Needed: 50,000 wheels a year for the fastest mesh of a model aircraft servo, where noise and inertia matter most.

The wheel is driven 5:1 by a brass motor pinion at 9.0 mm centres: 10 teeth, module 0.3, 20°, shift +0.4, tip 3.84 mm, root 2.49 mm, up to 19,000 rpm. It passes 22 mN m at stall to a brass pinion on its own axis: 11 teeth, module 0.3, shift +0.45. The lower end of that pinion is turned down to 3.6 mm over a length of 1.4 mm, below a 4.15 mm shoulder.

A fixed wall stands 7.85 mm from the axis. With the wheel's underside as zero, the next gear turns at 1.7 above it. Grease is present, and the air may be humid.

The pinion's pitch force is only 4.4 mN m / 1.5 mm = 2.9 N. On a face of 1.4 x 0.3 mm that makes about 20 MPa at the tooth root, so nylon is strong enough, and it is quieter and lighter than metal.

I mould it in PA6 straight over the brass pinion. The material fills the spaces between the turned-down teeth, so torque passes by shape and nothing is pressed into a thin plastic hub. The thickness is the 1.4 mm of the turned-down end.

Fifty teeth with a shift of -0.4 suit the 9.0 mm centres. Nylon swells in humid air, so the teeth are 0.07 mm thinner than the theoretical form, the tips stop at 15.25 mm and the roots are cut 0.06 mm deeper. That leaves 0.13 mm of clearance at both tips, and 0.2 mm to the wall.

CAD program (CadQuery, mm):

```python
"""First wheel."""

import math
import cadquery as cq


class Gear:
    def __init__(self, module, teeth, shift, tip_d, thin):
        self.module, self.teeth, self.shift = module, teeth, shift
        self.tip_d, self.thin = tip_d, thin


WHEEL_1 = Gear(0.3, 50, -0.4, 15.25, 0.07)  # thinner and shorter teeth, as nylon swells
PINION_1 = Gear(0.3, 11, 0.45, 4.15, 0.02)
PRESSURE_ANGLE = 20
WHEEL_1_T = 1.4
KEY_1_D = 3.6
WHEEL_1_RELIEF = 0.06  # deeper roots, as nylon swells


def polar(radius, angle):
    return (radius * math.cos(angle), radius * math.sin(angle))


def root_d(gear):
    return gear.module * (gear.teeth - 2.5 + 2 * gear.shift)


def toothed(gear, tip_d=None, root_play=0.0):
    """The outline of an involute gear, with a tooth on +x."""
    angle, pitch_r = math.radians(PRESSURE_ANGLE), gear.module * gear.teeth / 2
    base_r, tip_r = pitch_r * math.cos(angle), (tip_d or gear.tip_d) / 2
    root_r = root_d(gear) / 2 + root_play
    foot_r = max(base_r, root_r + 0.25 * gear.module)
    thickness = gear.module * (math.pi / 2 + 2 * gear.shift * math.tan(angle)) - gear.thin

    def half(radius):
        roll = math.acos(min(1, base_r / radius))
        return thickness / (2 * pitch_r) + math.tan(angle) - angle - math.tan(roll) + roll

    mid_r, step = (foot_r + tip_r) / 2, 2 * math.pi / gear.teeth
    outline = cq.Workplane("XY").moveTo(*polar(foot_r, -half(foot_r)))
    for middle in (k * step for k in range(gear.teeth)):
        outline = (
            outline
            .threePointArc(polar(mid_r, middle - half(mid_r)), polar(tip_r, middle - half(tip_r)))
            .threePointArc(polar(tip_r, middle), polar(tip_r, middle + half(tip_r)))
            .threePointArc(polar(mid_r, middle + half(mid_r)), polar(foot_r, middle + half(foot_r)))
            .threePointArc(polar(root_r, middle + step / 2), polar(foot_r, middle + step - half(foot_r)))
        )
    return outline.close()


wheel = toothed(WHEEL_1, root_play=-WHEEL_1_RELIEF).extrude(WHEEL_1_T)
wheel = wheel.cut(toothed(PINION_1, KEY_1_D).extrude(WHEEL_1_T))

result = wheel
```
